Gloved fingers close this vented cap on a polystyrene culture flask, leak-tight at no more than 0.6 N·m, while gas passes through at least 20 mm² of opening behind a heat-sealed membrane disc, 13 × 0.15 mm. Measured down from the neck's rim, the mouth tapers from 16 mm bore to 15 mm at 4 mm deep, a 20 × 3 mm right-hand single-start thread runs from 1.5 to 7.5 mm, and a stud stands 9.9 mm from the axis at 10.3 mm; the rim itself is 17.6 mm across. The skirt may reach 15 mm below the rim, and caps of stacked flasks sit 25.6 mm apart; 5 million a year, sterilised by gamma and wiped with 70% ethanol.

HDPE suits a seal against hard polystyrene: it gives, and it tolerates gamma and ethanol. The cap is injection moulded on an unscrewing core, and six notches in the mouth keep it from turning with the core.

A plug 3.5 mm long and 0.8 to 0.9 mm thick wedges into the taper. Its tip is 15.4 mm across, 0.12 mm a side over the taper, so contact builds up over the last 0.96 mm. Then the rim lands on the seat, the only stop.

The skirt ends 13 mm below the rim and clears the stud by about 0.3 mm. At 23.4 mm across, the cap leaves 2.2 mm to its neighbour in a stack and at least 1 mm of wall outside the thread band. Sixty ribs give grip.

Three slots between 1.2 mm spokes leave 26 mm² at their narrow end. The membrane seals to a bead 0.4 mm high, inside the plug, which holds it clear of the slots.

The part in build123d (millimetres):

```python
"""Cap. Its mouth lies at z = 0. The plug's tip wedges into the neck's taper and seals, then the rim lands on the seat round it."""

from math import radians, tan
from build123d import *

EDGE_R = 0.4
DRAFT = 1
RAMP_ANGLE = 16
WITNESS = 0.05
CANT = 10
LIP_H = 1.5
BORE_D = 15
LEAD_IN, TAPER_L = 0.5, 4  # the mouth's polished taper, in which the plug seals
THREAD_D, PITCH, TURNS = 20, 3, 2  # the maker's own round thread, 1.2 deep, right hand, one start; drawn as a solid band
CAP_D, CAP_H, BAND_H, MOUTH_D = 23.4, 15, 1.6, 20.6
GRIPS, GRIP_R, GRIP_H, GRIP_BEND, GRIP_DRAFT = 60, 0.5, 0.3, 0.8, 1.5
CROWN_D, CROWN_DROP = 19.6, 0.8
PANEL_D, PANEL_DEPTH = 16.6, 0.15
NOTCHES, NOTCH_D, NOTCH_W, NOTCH_H = 6, 21.8, 4, 1  # hold the cap while its core unscrews
VENT_OUT, VENT_IN, SPOKES, SPOKE_W = 9.4, 6.8, 3, 1.2
DIMPLE_D, DIMPLE_DEPTH, CAP_GATE_D = 3.2, 0.2, 1.2
CAP_TOP = 2
PLUG_H, PLUG_ROOT, PLUG_TIP, PLUG_R = 3.5, 0.9, 0.8, 0.2  # sealing plug: length, its wall at both ends, corner radius
SQUEEZE = 0.12  # of the plug's tip in the taper, a side; it builds up to 100 N over the last millimetre
SEAL_D = 10.8
SEAL_W = 0.8
SEAL_H = 0.4
SLOPE, RAMP_SLOPE, NECK_SLOPE = (tan(radians(a)) for a in (DRAFT, RAMP_ANGLE, CANT))
SEAT_H = CAP_H - CAP_TOP
THREAD_L = PITCH * TURNS
CAP_THREAD = (SEAT_H - LIP_H - THREAD_L, SEAT_H - EDGE_R)  # runs on past the neck's, so that the rim lands first

root = CAP_D / 2 - GRIP_H - WITNESS
root_top = root - (CAP_H - BAND_H) * tan(radians(GRIP_DRAFT))
plug = BORE_D / 2 + LEAD_IN * (1 - (PLUG_H - PLUG_R) / TAPER_L) + SQUEEZE
plug_root = plug + PLUG_H * SLOPE
with BuildPart() as grip:  # one round rib, which runs over the edge into the crown
    sunk = GRIP_R - GRIP_H
    top = CAP_H - GRIP_R - WITNESS
    with BuildLine(Plane.XZ) as path:
        FilletPolyline((root - sunk, BAND_H / 2), (root_top - sunk, top), (CROWN_D / 2, top), radius=GRIP_BEND)
    with BuildSketch(Plane(path.line @ 0, z_dir=path.line % 0)):
        Circle(GRIP_R)
    sweep()

with BuildPart() as cap:
    with BuildSketch(Plane.XZ) as section:
        Polygon((MOUTH_D / 2, 0), (CAP_D / 2, 0), (CAP_D / 2 - BAND_H * SLOPE, BAND_H), (root, BAND_H),  # band
                (root_top, CAP_H - CROWN_DROP), (CROWN_D / 2, CAP_H), (PANEL_D / 2, CAP_H),  # crown
                (PANEL_D / 2 - PANEL_DEPTH, CAP_H - PANEL_DEPTH), (0, CAP_H - PANEL_DEPTH),  # sunk panel
                (0, SEAT_H), ((SEAL_D - SEAL_W - SEAL_H) / 2, SEAT_H), ((SEAL_D - SEAL_W) / 2, SEAT_H - SEAL_H),  # ceiling
                ((SEAL_D + SEAL_W) / 2, SEAT_H - SEAL_H), ((SEAL_D + SEAL_W + SEAL_H) / 2, SEAT_H),  # membrane bead
                (plug_root - PLUG_ROOT, SEAT_H), (plug - PLUG_TIP, SEAT_H - PLUG_H), (plug, SEAT_H - PLUG_H), (plug_root, SEAT_H),  # plug
                (THREAD_D / 2, SEAT_H), (THREAD_D / 2, CAP_THREAD[0]),  # seat and thread
                (MOUTH_D / 2 - CAP_THREAD[0] * SLOPE, CAP_THREAD[0] - PITCH / 6), align=None)
        for radius, corners in ((EDGE_R, ((CAP_D / 2, 0), (THREAD_D / 2, SEAT_H), (plug_root - PLUG_ROOT, SEAT_H))),
                                (PLUG_R, ((plug - PLUG_TIP, SEAT_H - PLUG_H), (plug, SEAT_H - PLUG_H), (plug_root, SEAT_H)))):
            fillet([section.vertices().sort_by_distance(corner)[0] for corner in corners], radius)
    revolve()
    with PolarLocations(0, GRIPS):
        add(grip.part)
    with BuildSketch():  # notches in the mouth
        with PolarLocations(MOUTH_D / 2, NOTCHES):
            Rectangle(NOTCH_W, NOTCH_W)
        Circle(NOTCH_D / 2, mode=Mode.INTERSECT)
    extrude(amount=NOTCH_H, taper=DRAFT, mode=Mode.SUBTRACT)
    with BuildSketch(Plane.XY.offset(CAP_H)):  # vent slots between spokes
        Circle(VENT_OUT / 2)
        Circle(VENT_IN / 2, mode=Mode.SUBTRACT)
        with PolarLocations(VENT_IN / 2, SPOKES):
            Rectangle(VENT_IN / 2, SPOKE_W, mode=Mode.SUBTRACT)
    extrude(amount=-CAP_TOP, taper=DRAFT, mode=Mode.SUBTRACT)
    with BuildSketch(Plane.XY.offset(CAP_H)):  # dimple round the gate
        Circle(DIMPLE_D / 2)
        Circle(CAP_GATE_D / 2, mode=Mode.SUBTRACT)
    extrude(amount=-PANEL_DEPTH - DIMPLE_DEPTH, mode=Mode.SUBTRACT)

result = cap.part
```
